The gripper's motor points its rear end, with the encoder, back toward the rover's wrist, where it can be knocked. Cover it, and give the hand's cables an anchor there. One a year.

Origin: the centre of the motor's rear face, z toward its front. The encoder is 20 mm in diameter for the first 6 mm, and the motor behind it 22 mm. There are no screw holes, so the cover must hold on the encoder's rim. A plug of 8 x 5 mm enters the motor's side from −y at z 12, and is fitted with the cover in place.

The cables come past on the +x side. They are tied to an adhesive mount 12.5 mm square, which needs a flat at x 19, centred on z 12. The pull is a few newtons. The motor gets warm.

A hollow box with openings on three sides suits nylon powder printing, which needs no supports and no tool. The loose powder leaves by the motor's opening.

The box measures 32 x 28 x 31 mm with 1.6 mm walls. It sits 3 mm off the motor's axis toward +x, which brings that side out to x 19 as a flat face for the cable mount.

The part holds by a press fit on the encoder. Printed bores are not accurate enough for that, so the seat is bored afterwards to 19.85 mm, 5 mm deep, in a solid end. Round the motor itself the opening is 22.6 mm, which leaves 0.3 mm all round, so only the seat grips.

A slot 12 mm wide, from z 5 to 19, lets the plug in from −y. A vent of 13 x 4 mm in the opposite wall lets warm air out. The box's outer edges are rounded to 1.5 mm so that the cables that pass do not chafe. The slot's edges are drawn sharp, and the motor's own cable leaves there: round them to about 0.5 mm with a file before the cover is fitted.

The model, in build123d:

```python
"""Encoder guard. A hollow block, pressed over the encoder at the rear of the gripper's motor; it anchors the hand's cables."""

from build123d import *

Z = Vector(0, 0, 1)
UP = (Align.CENTER, Align.CENTER, Align.MIN)
DOWN = (Align.CENTER, Align.CENTER, Align.MAX)
LEAD = 0.4  # lead-in of seats and shaft ends
BOND = 0.15
MOTOR_D = 22
ENCODER_D = 20
MOTOR_LEAD = 12
GUARD_BOX, GUARD_OFFSET, GUARD_R, GUARD_VENT = (32, 28, 31), 3, 1.5, (13, 4)  # wide, high, long; its middle lies toward +x, where the cables pass
GUARD_WALL, GUARD_DEEP, GUARD_GAP, GUARD_SLOT = 1.6, 5, 0.3, 12


def drill(at, way, d, depth, lead=0):
    """A hole from the point at, with a lead-in or countersink of 90 degrees."""
    with Locations(Plane(origin=at, z_dir=way)):
        Cylinder(d / 2, depth, align=UP, mode=Mode.SUBTRACT)
        if lead:
            Cone(d / 2 + lead, d / 2, lead, align=UP, mode=Mode.SUBTRACT)


def block(xs, ys, zs, mode=Mode.ADD):
    with Locations((min(xs), min(ys), min(zs))):
        Box(*(abs(b - a) for a, b in (xs, ys, zs)), align=Align.MIN, mode=mode)


(wide, high, long), t = GUARD_BOX, GUARD_WALL
with BuildPart() as guard:
    with Locations((GUARD_OFFSET, 0, -t)):
        Box(*GUARD_BOX, align=UP)
    fillet(guard.edges(), GUARD_R)
    with Locations((GUARD_OFFSET, 0, GUARD_DEEP)):
        Box(wide - 2 * t, high - 2 * t, long - 2 * t - GUARD_DEEP, align=UP, mode=Mode.SUBTRACT)
    drill((0, 0, long - t), -Z, MOTOR_D + 2 * GUARD_GAP, t)
    drill((0, 0, GUARD_DEEP), -Z, ENCODER_D - BOND, GUARD_DEEP, LEAD)
    block((-GUARD_SLOT / 2, GUARD_SLOT / 2), (-high, 0), (GUARD_DEEP, 2 * MOTOR_LEAD - GUARD_DEEP), Mode.SUBTRACT)  # for the plug
    with Locations((GUARD_OFFSET, high / 2, long - 2 * t)):
        Box(GUARD_VENT[0], 2 * t, GUARD_VENT[1], align=DOWN, mode=Mode.SUBTRACT)

result = guard.part
```
